Lift motors on a drone sit on top of a round boom tube, each on two clamps 34 mm apart. Design the clamp's upper half. Datum: the tube's axis, with y up toward the motor and x across, mm.
- Carbon tube, 44 outside diameter. It must not be crushed or scored.
- The motor's plate lies at y 26. Countersunk M4 x 14 screws come down through its 4 thickness at x ±28.
- The lower clamp half starts at y -0.5. M4 x 25 screws come up on the same two lines, with their heads at y -14.
- The motor leans 6° from the boom's upright. A 4 x 6 steel dowel in a hole in the tube sets that angle; from here it leans 6° toward -x.
- One motor pulls up to 353 N and twists with 17 N m about its axis.
- Up to 14 is free along the tube, centred on the clamp: the heads of the motor's M5 screws, 8.5 across and 5 high, hang under its plate at x ±28.3, 11.3 along the tube from the clamp's middle. Outdoors, 480 a year.

Both screws on each side share one line, so one M4 thread right through the 25.5 mm height serves them both. From below the screw has 10.5 mm of thread and from above 10 mm, and their tips stay about 5 mm apart.

Threads that are undone in service need metal. Aluminium 6061-T6 is milled to a plain profile, 68 mm wide and 12 mm along the tube, then drilled, tapped and anodised.

The motor's twist makes 17 N m / 34 mm = 500 N across each clamp, which the half bore takes on its flank. Above the tube 4 mm of metal remains.

The cradle ends 0.5 mm above the axis. With the lower half that leaves a 1 mm slit, so the screws grip the tube before the halves meet. The bore's edges at the slit are chamfered 1.5 mm to keep them from scoring the carbon. Its two curved end edges would score the tube too if they were left sharp, so they are rounded 0.5 mm before the part is anodised.

The dowel's hole is drilled at 6°, and the dowel is pressed into it.

CAD program (FreeCAD, mm):

```python
"""Motor cradle."""

import math

import FreeCAD as App
import Part
from FreeCAD import Vector

BOOM_TUBE_D = 44
CLAMP = (68, 12, 26)
CLAMP_SLIT = 1
CLAMP_SCREWS = (56, 34)
DOWEL, CLAMP_LEAD_IN = (4, 6), 1.5  # an upright dowel in each cradle sets the motor's cant and station
ROTOR_CANT = 6
BORE_ROUND = 0.5  # of the bore's two curved end edges, so that they don't score the tube

CLAMP_OFF = CLAMP_SCREWS[0] / 2


def clamp_half(outline, screw_hole):
    wide, thick, _ = CLAMP
    part = outline.extrude(Vector(0, 0, thick))
    corners = [e for e in part.Edges
               if abs(abs(e.CenterOfMass.x) - wide / 2) < 1e-4 and abs(e.CenterOfMass.z) < 1e-4]
    part = part.makeFillet(1, corners)
    for x in (-CLAMP_OFF, CLAMP_OFF):
        part = part.cut(Part.makeCylinder(screw_hole / 2, 100, Vector(x, -50, 0), Vector(0, 1, 0)))
    return part


def cradle_sketch():
    wide, thick, high = CLAMP
    r, low, z = BOOM_TUBE_D / 2, CLAMP_SLIT / 2, -thick / 2
    lead_x = math.sqrt(r**2 - low**2) + CLAMP_LEAD_IN
    angle = math.asin(low / r) + CLAMP_LEAD_IN / r
    bore_x, bore_y = r * math.cos(angle), r * math.sin(angle)
    outside = Part.makePolygon([
        Vector(bore_x, bore_y, z),
        Vector(lead_x, low, z),
        Vector(wide / 2, low, z),
        Vector(wide / 2, high, z),
        Vector(-wide / 2, high, z),
        Vector(-wide / 2, low, z),
        Vector(-lead_x, low, z),
        Vector(-bore_x, bore_y, z),
    ])
    bore = Part.Arc(Vector(-bore_x, bore_y, z), Vector(0, r, z), Vector(bore_x, bore_y, z)).toShape()
    return Part.Face(Part.Wire(outside.Edges + [bore]))


DOWEL_AXIS = App.Rotation(Vector(0, 0, 1), ROTOR_CANT).multVec(Vector(0, 1, 0))
DOWEL_SPOT = DOWEL_AXIS * (CLAMP[2] - DOWEL[1] - 0.1)  # its tip in the tube, in the cradle's coordinates

half = clamp_half(cradle_sketch(), 4)
bore_edges = [e for e in half.Edges
              if isinstance(e.Curve, Part.Circle) and abs(e.Curve.Radius - BOOM_TUBE_D / 2) < 1e-4]
part = half.makeFillet(BORE_ROUND, bore_edges)
part = part.cut(Part.makeCylinder(DOWEL[0] / 2, 2 * DOWEL[1], DOWEL_SPOT, DOWEL_AXIS))

result = part
Part.show(result)
```
